- Joins a motor's outer magnet ring to its bearings and to a small gear.
- Datum: inboard face of the bearings; lengths run outboard.
- Two bearings 20 x 32 x 7 side by side, 0 to 14 mm. A snap ring 22.7 mm across on the shaft follows, to 15.2 mm.
- Steel magnet ring: bore 137 mm, outside 145 mm, ends at 16.5 mm; three radial 2.5 mm pin holes at 14 mm, 120° apart.
- Gear: 24 teeth, module 1.25, turned down to 29.6 mm across, from 15.7 to 20.5 mm; it takes its torque through these teeth.
- Code disc 38 x 55 x 1.5 mm, from 0.7 to 2.2 mm, concentric with the bearings.
- Fixed coils, 124 mm across, reach 14.8 mm; their core and the magnets end at 10 mm. Planet pins start at 20.7 mm, planet gears at 21.5 mm.
- Drum round it: 146.4 mm bore.
- 27.5 N m peak, reversing; 900 rpm; -20 to 125 °C.
- Make 3,000 a year.

The space between coils and planet pins is 5.9 mm, so the hub is a thin disc with a rim and a long nose. Die-cast A380 gives this shape. Spigot, disc seat and bearing bore are turned in one chucking, so the magnets and the code disc run true.

The web is 3.5 mm thick, from 16 to 19.5 mm, and clears both neighbours by 1.2 mm. It has six 22 mm openings.

The 5 mm spigot is 0.08 mm over the magnet ring's bore. At -20 °C aluminium has shrunk away from steel by about 0.054 mm, two thirds of that press. Three radial 2.5 mm pin holes let pins carry the torque: 27.5 / 0.0685 / 3 = 134 N each.

A spline broached through the nose takes the gear's teeth directly. With 24 teeth, 1.2 mm high and 4.8 mm long in contact, the pressure is about 14 MPa. The bearing bore is 31.98 mm and ends in a shoulder; a 0.8 mm step outside sets the code disc's height. At 125 °C the bore has outgrown the bearings' steel outer rings by about 0.033 mm, more than its 0.02 mm press, so they are also set with retaining compound. The gear's teeth have 0.08 mm of play in the spline; the same compound takes it up against the reversing torque, and keeps the gear from sliding out.

The model, in build123d:

```python
"""Rotor hub. Z runs outboard along the axle; the brief's datum, the inboard face of the bearings, is at Z = 26."""

import math
from build123d import *

STOCK = 0.5
LEAD_IN = 0.5
ROTOR_BEARING = (20, 32, 7)
ROTOR_BEARING_Z = 26
SUPPORT_Z1 = 24.4
PRESS = 0.04
BEARING_PRESS = 0.02
COMPOUND = 0.04
STATOR_D = 130
AIR_GAP = 0.5
MAGNET_T = 3
YOKE_D = 145
YOKE_BORE = STATOR_D + 2 * (AIR_GAP + MAGNET_T)
YOKE_Z1 = 42.5
ROTOR_WEB, ROTOR_HUB_D, ROTOR_FLANGE_D, ROTOR_SPIGOT_Z, ROTOR_NOSE = (42, 45.5), 40, 142, 37.5, 46.5
ROTOR_WINDOWS, ROTOR_WINDOW_D, ROTOR_WINDOW_CIRCLE = 6, 22, 88
YOKE_PINS, YOKE_PIN, YOKE_PIN_Z, YOKE_PIN_ANGLE = 3, (2.5, 8), 40, 30
ROTOR_CLIP_Z = ROTOR_BEARING_Z + 2 * ROTOR_BEARING[2]
MODULE = 1.25
SUN_TEETH = 24
SUN_Z0 = 41.7
SPLINE_D = 29.6
CODE_DISC = (38, 55, 1.5)
CHIP_H = 0.9
CHIP_GAP = 0.4
ENCODER_BOARD_T = 1
CODE_DISC_Z = SUPPORT_Z1 + ENCODER_BOARD_T + CHIP_H + CHIP_GAP
UP = (Align.CENTER, Align.CENTER, Align.MIN)


def polar(radius, angle):
    return radius * math.cos(math.radians(angle)), radius * math.sin(math.radians(angle))


def spans(points, closed=True):
    """An outline as (start, end, radius, middle): radius 0 is a line, above 0 an arc that turns left."""
    out, marks = [], []
    for k, point in enumerate(points):
        here, corner = Vector(*point[:2]), point[2] if len(point) > 2 else 0
        if not corner or not closed and k in (0, len(points) - 1):
            marks.append((here, here, 0, None))
            continue
        back = (Vector(*points[k - 1][:2]) - here).normalized()
        ahead = (Vector(*points[(k + 1) % len(points)][:2]) - here).normalized()
        half = math.acos(back.dot(ahead)) / 2
        cut = corner / math.tan(half) if corner > 0 else -corner
        middle = here + (back + ahead).normalized() * (corner / math.sin(half) - corner)
        marks.append((here + back * cut, here + ahead * cut, math.copysign(corner, ahead.cross(back).Z) if corner > 0 else 0, middle))
    for k, (a, b, radius, middle) in enumerate(marks):
        if (b - a).length > 1e-6:
            out.append(((a.X, a.Y), (b.X, b.Y), radius, (middle.X, middle.Y)))
        after = marks[(k + 1) % len(marks)][0]
        if (closed or k < len(marks) - 1) and (after - b).length > 1e-6:
            out.append(((b.X, b.Y), (after.X, after.Y), 0, None))
    return out


def curves(points, closed=True):
    return [Edge.make_three_point_arc(a, middle, b) if radius else Edge.make_line(a, b) for a, b, radius, middle in spans(points, closed)]


def sketch(points, plane=Plane.XZ):
    """The face inside an outline; on the XZ plane its points are (radius, z)."""
    with BuildSketch(plane) as face:
        make_face(curves(points))
    return face.sketch


def flank(teeth, radius, thinner):
    """Half the angle of a 20 degree involute tooth at a radius."""
    pitch = MODULE * teeth / 2
    involute = lambda angle: math.tan(angle) - angle
    base = pitch * math.cos(math.radians(20))
    return math.degrees((math.pi * MODULE / 2 - thinner) / 2 / pitch + involute(math.radians(20)) - involute(math.acos(min(base / radius, 1))))


def toothed(teeth, root, tip, thinner, z):
    """A toothed outline between two diameters, with a tooth on +X."""
    foot = max(root / 2, MODULE * teeth / 2 * math.cos(math.radians(20)))
    radii, step = (foot, (foot + tip / 2) / 2, tip / 2), 360 / teeth
    land, gap = flank(teeth, tip / 2, thinner), flank(teeth, foot, thinner)
    with BuildLine() as tooth:
        for side in (-1, 1):
            ThreePointArc(*(polar(r, side * flank(teeth, r, thinner)) for r in radii))
            if foot > root / 2:
                Line(polar(root / 2, side * gap), polar(foot, side * gap))
        ThreePointArc(*(polar(tip / 2, a) for a in (-land, 0, land)))
        ThreePointArc(*(polar(root / 2, a) for a in (gap, step / 2, step - gap)))
    return Face(Wire([edge.rotate(Axis.Z, k * step) for k in range(teeth) for edge in tooth.edges()])).moved(Pos(0, 0, z))


def root_d(teeth):
    return MODULE * (teeth - 2.5)


def bore_cut(points):
    """The room that a bored contour leaves."""
    rise = math.copysign(0.01, points[0][1] - points[-1][1])
    return [*points, *([(0, points[-1][1])] if points[-1][0] else []), (0, points[0][1] + rise), (points[0][0], points[0][1] + rise)]


YOKE_PIN_PLANES = [Plane((*polar(YOKE_D / 2, angle), YOKE_PIN_Z), z_dir=(*polar(1, angle), 0)) for angle in range(YOKE_PIN_ANGLE, 360, 360 // YOKE_PINS)]
SPLINE_Z0, SPLINE_BORE, ROTOR_SPIGOT_R = SUN_Z0 - 0.2, root_d(SUN_TEETH) + 0.325, (YOKE_BORE + 2 * PRESS) / 2
ROTOR_CAST = [(ROTOR_BEARING[1] / 2 - 0.3, ROTOR_BEARING_Z), (ROTOR_HUB_D / 2 - 0.3, ROTOR_BEARING_Z, 0.5), (ROTOR_HUB_D / 2 + 0.4, ROTOR_WEB[0], 2),
              (YOKE_BORE / 2 - 4, ROTOR_WEB[0], 1),
              (YOKE_BORE / 2 - 3.6, ROTOR_SPIGOT_Z), (YOKE_BORE / 2 + 0.4, ROTOR_SPIGOT_Z), (YOKE_BORE / 2 + 0.65, YOKE_Z1 - STOCK, 0.8),
              (ROTOR_FLANGE_D / 2, YOKE_Z1 - STOCK),
              (ROTOR_FLANGE_D / 2 - 0.2, ROTOR_WEB[1], 0.8), (ROTOR_HUB_D / 2 + 2, ROTOR_WEB[1], 2), (ROTOR_HUB_D / 2, ROTOR_NOSE, 2), (SPLINE_BORE / 2 - 0.3, ROTOR_NOSE),
              (SPLINE_BORE / 2 - 0.8, ROTOR_CLIP_Z - STOCK), (ROTOR_BEARING[1] / 2 - 0.95, ROTOR_CLIP_Z - STOCK, 0.8)]
ROTOR_OUTSIDE = [(YOKE_BORE / 2 - 1, ROTOR_SPIGOT_Z), (ROTOR_SPIGOT_R, ROTOR_SPIGOT_Z, -LEAD_IN), (ROTOR_SPIGOT_R, YOKE_Z1), (ROTOR_FLANGE_D / 2 + 1, YOKE_Z1)]
ROTOR_BORES = [(ROTOR_BEARING[1] / 2 + 1, ROTOR_BEARING_Z), ((ROTOR_BEARING[1] - BEARING_PRESS) / 2, ROTOR_BEARING_Z, -LEAD_IN),
               ((ROTOR_BEARING[1] - BEARING_PRESS) / 2, ROTOR_CLIP_Z),
               (SPLINE_D / 2 + 0.2, ROTOR_CLIP_Z), (SPLINE_D / 2 + 0.2, SPLINE_Z0), (SPLINE_BORE / 2, SPLINE_Z0), (SPLINE_BORE / 2, ROTOR_NOSE + 1)]
CODE_SEAT = [((CODE_DISC[0] - COMPOUND) / 2 - 1, ROTOR_BEARING_Z), ((CODE_DISC[0] - COMPOUND) / 2, ROTOR_BEARING_Z, -0.3),
             ((CODE_DISC[0] - COMPOUND) / 2, CODE_DISC_Z + CODE_DISC[2]), (ROTOR_HUB_D / 2 + 1, CODE_DISC_Z + CODE_DISC[2])]
SPLINE = (SUN_TEETH, SPLINE_BORE, SPLINE_D + 0.2, 0)


def rotor_casting():
    with BuildPart() as casting:
        revolve(sketch(ROTOR_CAST), Axis.Z)
        with Locations((0, 0, ROTOR_WEB[0])), PolarLocations(ROTOR_WINDOW_CIRCLE / 2, ROTOR_WINDOWS):
            Cone(ROTOR_WINDOW_D / 2 + 0.4, ROTOR_WINDOW_D / 2, ROTOR_WEB[1] - ROTOR_WEB[0], align=UP, mode=Mode.SUBTRACT)
    return casting.part


with BuildPart() as hub:
    add(rotor_casting())
    revolve(sketch([*ROTOR_OUTSIDE, (ROTOR_OUTSIDE[-1][0], ROTOR_SPIGOT_Z - 1)]), Axis.Z, mode=Mode.SUBTRACT)
    revolve(sketch([*CODE_SEAT, (CODE_SEAT[-1][0], ROTOR_BEARING_Z - 1)]), Axis.Z, mode=Mode.SUBTRACT)
    revolve(sketch(bore_cut(ROTOR_BORES)), Axis.Z, mode=Mode.SUBTRACT)
    extrude(toothed(*SPLINE, SPLINE_Z0), amount=ROTOR_NOSE - SPLINE_Z0, dir=(0, 0, 1), mode=Mode.SUBTRACT)
    with Locations(*YOKE_PIN_PLANES):
        Hole(YOKE_PIN[0] / 2, YOKE_PIN[1] + 1)

result = hub.part
```
